Job: pass a micro servo's turn to a camera's tilt wheel in a toy drone. Datum: the servo's case face, z outward along its output shaft.

- Shaft: 2.9 mm round with one flat 1.1 mm from the centre, from z 0.8 to its end at z 3.3. In the end is a 1.1 mm pilot hole, 3.8 mm deep, for a 1.4 × 4 mm screw with a 2.7 mm head.
- Wheel: ABS, 39 teeth, module 0.6, 20° pressure angle, at z 0.8 to 3.3. Its axis is parallel, 18 mm away. Its teeth are thinned by 0.05 mm at the pitch circle. With the camera level, one of them points at the shaft, whose flat then faces away from the wheel.
- The wheel turns back and forth over 92°; the servo offers 180°.
- Peak torque at the wheel is 30 mN m. It runs dry for the toy's life.
- The part is pushed on by hand along the shaft.
- Needed: 200,000 a year.

Centre distance and wheel leave one tooth count: 2 × 18 / 0.6 − 39 = 21. The servo then turns 92° × 39/21 = 171°, inside its 180°. One tooth is centred on the flat; as 21 is odd, a gap lies opposite and takes the wheel's tooth.

Acetal runs dry against ABS with little friction or wear, and at this size moulded teeth are accurate enough. Peak tooth force is 30 mN m / 11.7 mm = 2.6 N. On teeth 2.5 mm wide that gives about 5 MPa at the root. The teeth of both gears are thinned by 0.05 mm, which makes 0.1 mm of backlash, so a small error in centre distance doesn't bind the pair.

A solid disc would shrink unevenly and pull the teeth out of round. The gear is therefore a rim of about 1 mm, a 0.9 mm web and a 5 mm hub.

The socket copies the shaft with its flat, 0.05 mm larger in diameter, and the flat carries the torque. A cone at its mouth helps it onto the shaft. A 0.9 mm floor covers the shaft's end, with a 1.8 mm hole for the screw, which reaches 3.1 mm into the shaft, its point included, and only has to keep the gear on.

CAD program (build123d, mm):

```python
"""Tilt pinion. Its z 0, the socket's open end, lies at z 0.8 from the servo's case face."""

from functools import cache
from math import acos, cos, degrees, radians, sin, tan
from build123d import *

RIB_DRAFT = 0.6
GAP = 0.1
CLEAR_D = 1.8
GEAR_MODULE = 0.6
PINION_TEETH = 21
GEAR_W = 2.5
BACKLASH = 0.1
SPLINE_D, SPLINE_FLAT, PINION_HUB_D, PINION_FLOOR = 2.9, 1.1, 5, 0.9
STAND = (Align.CENTER, Align.CENTER, Align.MIN)


def slope(angle):
    return tan(radians(angle))


def polar(r, angle):
    return r * cos(radians(angle)), r * sin(radians(angle))


def post(x, y, d, root, tip, draft=RIB_DRAFT):
    """A drafted pin along z, d across at its tip."""
    height, plane = abs(tip - root), Plane((x, y, tip), (1, 0, 0), (0, 0, root - tip))
    return Solid.make_cone(d / 2, d / 2 + height * slope(draft), height, plane) if draft else Solid.make_cylinder(d / 2, height, plane)


def turned(points, plane=Plane.XZ, axis=Axis.Z):
    """A body of revolution from its half section."""
    with BuildPart() as part:
        with BuildSketch(plane):
            with BuildLine():
                Polyline(*points, close=True)
            make_face()
        revolve(axis=axis)
    return part.part


def teeth_sketch(teeth, first, count, plane):
    """Involute teeth of 20 degrees on their root circle: count of them, clockwise from the angle first."""
    pitch_r = GEAR_MODULE * teeth / 2
    base_r, root_r, tip_r = pitch_r * cos(radians(20)), pitch_r - 1.25 * GEAR_MODULE, pitch_r + GEAR_MODULE
    involute = lambda r: degrees(tan(acos(base_r / max(r, base_r))) - acos(base_r / max(r, base_r)))
    half = lambda r: 90 / teeth - degrees(BACKLASH / 4 / pitch_r) + involute(pitch_r) - involute(r)
    start_r = max(root_r, base_r)
    with BuildSketch(plane) as sketch:
        with BuildSketch(mode=Mode.PRIVATE) as tooth:
            with BuildLine():
                for side in (1, -1):
                    ThreePointArc(*[polar(r, side * half(r)) for r in (start_r, pitch_r, tip_r)])
                Line(polar(tip_r, half(tip_r)), polar(tip_r, -half(tip_r)))
                Polyline(polar(start_r, half(start_r)), polar(root_r - 0.3, half(start_r)), polar(root_r - 0.3, -half(start_r)), polar(start_r, -half(start_r)))
            make_face()
        with Locations(*[Rot(Z=first - k * 360 / teeth) for k in range(count)]):
            add(tooth.sketch)
        Circle(root_r)
    return sketch.sketch


def spline_section(d, plane):
    """The servo's output shaft, with its flat."""
    with BuildSketch(plane) as section:
        Circle(d / 2)
        with Locations((SPLINE_FLAT + (d - SPLINE_D) / 2, 0)):
            Rectangle(d, d, align=(Align.MIN, Align.CENTER), mode=Mode.SUBTRACT)
    return section.sketch


@cache
def make_tilt_pinion():
    with BuildPart() as pinion:
        extrude(teeth_sketch(PINION_TEETH, 0, PINION_TEETH, Plane.XY), amount=GEAR_W)
        add(turned([(0, GEAR_W), (0, 0.9), (4.5, 0.9), (4.6, GEAR_W)]), mode=Mode.SUBTRACT)
        add(post(0, 0, PINION_HUB_D, 0, GEAR_W + PINION_FLOOR))
        extrude(spline_section(SPLINE_D + GAP / 2, Plane.XY), amount=GEAR_W, mode=Mode.SUBTRACT)
        with Locations((0, 0, GEAR_W + PINION_FLOOR)):
            Hole(CLEAR_D / 2)
        Cone(SPLINE_D / 2 + 0.3, SPLINE_D / 2 - 0.5, 0.8, align=STAND, mode=Mode.SUBTRACT)
    return pinion.part


result = make_tilt_pinion()
```
